- Leads a Ø10 cable bundle out of a robot's elbow housing and past the upper arm that swings beside it, so that the arm never rubs the bundle.
- Seat in the housing: Ø21 H7, 13 mm deep, with an Ø18 way behind it for the plugs.
- From the housing's face round that seat, the upper arm's outer face is 37 mm away. The bundle should leave clear beyond it.
- A slit rubber bush made for an Ø18 hole, 6 mm long, grips the bundle in the outer end.
- Load: the bundle's pull, and now and then a hand leaning on the end, 200 N.
- Polishing dust; the cable must find no sharp edge.
- 400 a year.

The seat and the bush settle the diameters: Ø21 outside, less 0.06 mm for adhesive, and an Ø18 bore that runs on from the way behind. That leaves a 1.5 mm wall.

Length is the free choice. At 64 mm, with 13 in the seat, the pipe stands out 51 mm and ends 14 mm beyond the arm's face.

A hand's 200 N at the end bends it at the seat with 200 × 51 = 10,200 N mm. On a section modulus of 409 mm³ that is 25 MPa, which 6061 bears easily. The glued area is π × 21 × 13 = 860 mm², so no thread or flange is needed.

It is turned from tube, half its length at a time. Every edge is broken by 0.4 mm for the cable's sake.

The model, in build123d:

```python
"""Guide pipe. It runs along z from its inner end, on the seat's floor; the housing's face is at z = 13."""

from build123d import *

FIT = 0.03  # comes off the outside radius, for adhesive


def outline(corners, plane=Plane.XY):
    """A polygon whose corners (u, v, radius) are rounded."""
    with BuildSketch(plane) as sketch:
        with BuildLine():
            Polyline([c[:2] for c in corners], close=True)
        make_face()
        for u, v, radius in (c for c in corners if len(c) == 3):
            fillet(sketch.vertices().sort_by_distance((u, v, 0))[0], radius)
    return sketch.sketch


PIPE_D = 21
PIPE_BORE = 18
PIPE_L = 64  # carries the harness past the upper arm
PIPE_PROFILE = [(PIPE_BORE / 2 + 0.4, 0), (PIPE_D / 2 - 0.4, 0), (PIPE_D / 2 - FIT, 0.4), (PIPE_D / 2 - FIT, PIPE_L - 0.4), (PIPE_D / 2 - 0.4, PIPE_L),
                (PIPE_BORE / 2 + 0.4, PIPE_L), (PIPE_BORE / 2, PIPE_L - 0.4), (PIPE_BORE / 2, 0.4)]
profile = PIPE_PROFILE
place = Location()

with BuildPart() as part:
    revolve(outline(profile, Plane.XZ), Axis.Z)

result = place * part.part
```
